- Closes the hand hole in a robot's hollow upper arm, through which a fitter reaches a cable tie and an earth screw.
- Opening: 120 x 90 mm, corners of 15, in a flat milled pad on the cast iron arm.
- From the opening's centre, six M5 threads: at 0 and ±62 along its length, ±54 across.
- The pad's flat is about 158 x 128.
- A rubber gasket 1 mm thick, pressed to 0.8, lies between.
- Paint mist and wash-down, IP65. No load.
- Opened only for service; 60 a year.

Nothing here needs more than a flat plate, so it is laser-cut with no bends and no tooling. I choose 5052-H32 because a scratch in its paint will not rust in a wet booth.

The plate is 156 x 126, just inside the pad, with 14 mm corners. It laps the opening by 18 mm all round, enough for the gasket to seal on both sides of the screws.

The threads at the two ends stand 108 mm apart, the longest stretch on which the plate alone presses the rubber. That is why it is 3 mm thick and not thin sheet, yet it cannot press a solid gasket there. Solid rubber 18 mm wide and 1 mm thick can hardly spread between two faces, so squeezing it by a fifth takes at least 5 MPa, or 90 N on each mm of the lap. Over 108 mm that would bow a 50 mm wide strip of the plate by 4 mm even with its ends clamped, and the squeeze is only 0.2 mm; one more screw in the middle of each end would still leave 0.25 mm. So I ask the gasket's designer for soft closed-cell rubber foam instead, 3 mm thick and pressed to 2, with 10 mm holes for the screws. The cover is fitted with a stainless spacer ring round each screw, 9 mm across, 2 mm thick and bored 5.5, which sets the squeeze. Such foam pushes back with about 0.1 MPa, or 1.8 N on each mm, and the plate bows by 0.08 mm where the squeeze is 1 mm. Plate and arm stay as they are. Until the foam replaces the solid rubber, the cover misses IP65. The spacer rings are loose parts, and the model below has only the plate. The six holes are 5.5 mm, which takes up the casting's drilling tolerance.

CAD program (FreeCAD, mm):

```python
"""Arm cover. The opening's centre lies at x = 580, z = 0, its length along x; the face on the gasket lies at y = 0, the outside at y = -3."""

import FreeCAD as App
import Part
from FreeCAD import Vector

CLEAR = {3: 3.4, 4: 4.5, 5: 5.5, 6: 6.6, 8: 9, 10: 11, 12: 13.5, 16: 17.5}
WINDOW_X = 580
WINDOW_COVER = (156, 126)
WINDOW_T = 3
WINDOW_HOLES = [(WINDOW_X + x, z) for x in (-62, 0, 62) for z in (-54, 54)]  # a spacer ring round each screw, 9 across and 2 thick, sets the foam gasket's squeeze

w, h = WINDOW_COVER
cover = Part.makeBox(w, WINDOW_T, h, Vector(WINDOW_X - w / 2, -WINDOW_T, -h / 2))
corners = [e for e in cover.Edges if abs(e.Length - WINDOW_T) < 1e-6]
cover = cover.makeFillet(14, corners)

holes = [
    Part.makeCylinder(CLEAR[5] / 2, WINDOW_T + 2, Vector(x, -WINDOW_T - 1, z), Vector(0, 1, 0))
    for x, z in WINDOW_HOLES
]

result = cover.cut(holes)
Part.show(result)
```
